- Carries a 41 kg robot's two rear castors and closes the rear of its battery bay.
- Datum: centreline, the bay's rear plane (y = 0, rearward positive), ground (z = 0).
- Tray to join: 212 mm wide inside, floor top at z = 32.5, bend radius 2.5. Its floor ends at y = 4. Its sides run back to y = 80, but are cut away below for the wheels: their lower edge rises from z = 70 at y = 4 to z = 95 at y = 44, and stays there.
- Castors: M10 x 15 stems at (±84, 66), seats at z = 97. Wheels 75 mm, trail 22; they sweep a 60 mm radius.
- Charging block, 50 x 34 mm, hangs at z = 97 about (0, 29); M4 screws at (±33, 29). Its leads and grommet need a 28 x 12 mm way at (0, 34).
- The bumper support's rear flange has its inner face at y = 100.5. It needs backing against 850 N forward.
- Sill shock per castor, estimated: 500 N backward and 800 N upward.
- 600 a year, indoors.

The sill shock governs. About the deck's middle, one castor twists its seat with 500 N x 61 mm + 800 N x 22 mm = 48 N·m. I take 4 mm S355, laser-cut, folded once and welded into the tray.

One sheet does both jobs: the upright closes the bay and the level part carries the castors. The upright ends at y = 4, and the wheels sweep to about y = 6, so some 2 mm remains. The inside bend radius is 7.5 mm. The flat underside then starts at y = 11.5, just ahead of the charging block at y = 12.

Behind the tray's sides the deck tapers into a tongue that ends at y = 100.5, against the bumper support's flange. A rear bump thus runs straight into the deck.

The lower corners are cut off to clear the tray's bends. Holes of 10.5 mm take the castor stems, 5.4 mm holes take pressed-in M4 nuts, and an oval passes the charging leads. Above the 4 mm sheet, the 15 mm stem still fills a 10 mm nut.

The part in build123d (millimetres):

```python
"""Castor deck. Here y runs from the drive axle, so the bay's rear plane lies at y = 188; x and z are the brief's."""

from build123d import *

FAR = 900  # reaches beyond any piece
CLEAR = {3: 3.4, 4: 4.5, 5: 5.5, 6: 6.6, 8: 8.4, 10: 10.5}  # clearance holes
CLINCH = {3: (4.2, 6.3, 1.5), 4: (5.4, 7.9, 2), 5: (6.4, 8.7, 2)}  # self-clinching nuts: shank, body, height
LARGE_GROMMET = (8, 12)
DECK_SLOT = 28


def both(*points):
    """The points, each with its mirror image across the middle."""
    return [(s * p[0], *p[1:]) for p in points for s in (-1, 1)]


def mirrored(half):
    """A whole outline from its right half."""
    return [*half, *[(-x, y) for x, y in reversed(half)]]


TRAY_T = 2.5
TRAY_Z = 30
TRAY_HALF = 106
BATTERY = (203, 229, 140)
BATTERY_Y = 71
BAY_PLAY = 2.5
SUPPORT_T = 2.5
REAR_DECK = ((84, 286), (118, 266), (148, 194))
REAR_CASTOR_SIZE = (75, 22, 97, 40)
REAR_CASTORS = both((84, 254))
CASTOR_DECK_Y = 268
CASTOR_DECK_T, CASTOR_DECK_BEND_R = 4, 7.5  # the rear castors twist their deck at every sill
BLOCK_AT = (0, 217)
BLOCK_EAR = 33
FLOOR_Z = TRAY_Z + TRAY_T
REAR_CASTOR_H = REAR_CASTOR_SIZE[2]
BAY_Y = (BATTERY_Y - BATTERY[1] / 2 - BAY_PLAY, BATTERY_Y + BATTERY[1] / 2 + BAY_PLAY)


def prism(sketch, z0, z1):
    with BuildPart(mode=Mode.PRIVATE) as solid:
        extrude(Plane.XY.offset(z0) * sketch, z1 - z0, dir=(0, 0, 1))
    return solid.part


def polygon(points, radius=0.0):
    with BuildSketch(mode=Mode.PRIVATE) as outline:
        with BuildLine():
            Polyline(*points, close=True)
        make_face()
        if radius:
            fillet(outline.vertices(), radius)
    return outline.sketch


def folded(line, t, r):
    """The section of a sheet of thickness t that lies to the left of a line of points, bent to the inside radius r."""
    points = [Vector(*p) for p in line]
    ways = [(b - a).normalized() for a, b in zip(points, points[1:])]
    lefts = [Vector(-w.Y, w.X) for w in ways]
    mitres = [lefts[0], *[(a + b) / (1 + a.dot(b)) for a, b in zip(lefts, lefts[1:])], lefts[-1]]
    other = [p + m * t for p, m in zip(points, mitres)]
    with BuildSketch(mode=Mode.PRIVATE) as cut:
        add(polygon([*points, *reversed(other)]))
        for k in range(1, len(points) - 1):
            inner, outer = (other[k], points[k]) if ways[k - 1].cross(ways[k]).Z > 0 else (points[k], other[k])
            fillet(cut.vertices().sort_by_distance(inner)[0], r)
            fillet(cut.vertices().sort_by_distance(outer)[0], r + t)
    return cut.sketch


def along_y(sketch, y0, y1):
    """A section in x and z, drawn out along y."""
    with BuildPart(mode=Mode.PRIVATE) as solid:
        extrude(Plane.XZ.offset(-y0) * sketch, y1 - y0, dir=(0, 1, 0))
    return solid.part


def along_x(sketch, half):
    """A section in y and z, drawn out to both sides."""
    with BuildPart(mode=Mode.PRIVATE) as solid:
        extrude(Plane.YZ * sketch, half, both=True)
    return solid.part


def holes(points, d, z, depth=12.0):
    """Upright holes through a sheet that lies at z."""
    return [Pos(x, y, z - depth / 2) * Solid.make_cylinder(d / 2, depth) for x, y in points]


def ovals(points, length, z, depth=12.0):
    """Holes for oval grommets, which lie along x."""
    with BuildSketch(mode=Mode.PRIVATE) as oval:
        SlotOverall(length, LARGE_GROMMET[1])
    return [Pos(x, y) * prism(oval.sketch, z - depth / 2, z + depth / 2) for x, y in points]


def bay_wall_outline(top):
    half, corner = TRAY_HALF, TRAY_T + 0.5
    return polygon(mirrored([(half - corner, FLOOR_Z), (half, FLOOR_Z + corner), (half, top)]))


def deck_way():
    """The charging leads pass the castor deck here."""
    return BLOCK_AT[0], BLOCK_AT[1] + 5


def block_screws():
    return both((BLOCK_EAR, BLOCK_AT[1]))


top, back = REAR_CASTOR_H + CASTOR_DECK_T, BAY_Y[1] + CASTOR_DECK_T
with BuildPart() as deck:
    add(along_x(folded([(back, FLOOR_Z), (back, REAR_CASTOR_H), (CASTOR_DECK_Y, REAR_CASTOR_H)], CASTOR_DECK_T, CASTOR_DECK_BEND_R), TRAY_HALF))
    add(along_y(bay_wall_outline(top + 1), 0, FAR), mode=Mode.INTERSECT)
    add(prism(polygon(mirrored([(TRAY_HALF, CASTOR_DECK_Y), (76, REAR_DECK[0][1] + SUPPORT_T)])), REAR_CASTOR_H, top))  # tongue that backs the rear support
    add([*holes(REAR_CASTORS, CLEAR[10], top), *holes(block_screws(), CLINCH[4][0], top), *ovals([deck_way()], DECK_SLOT, top)], mode=Mode.SUBTRACT)

result = deck.part
```
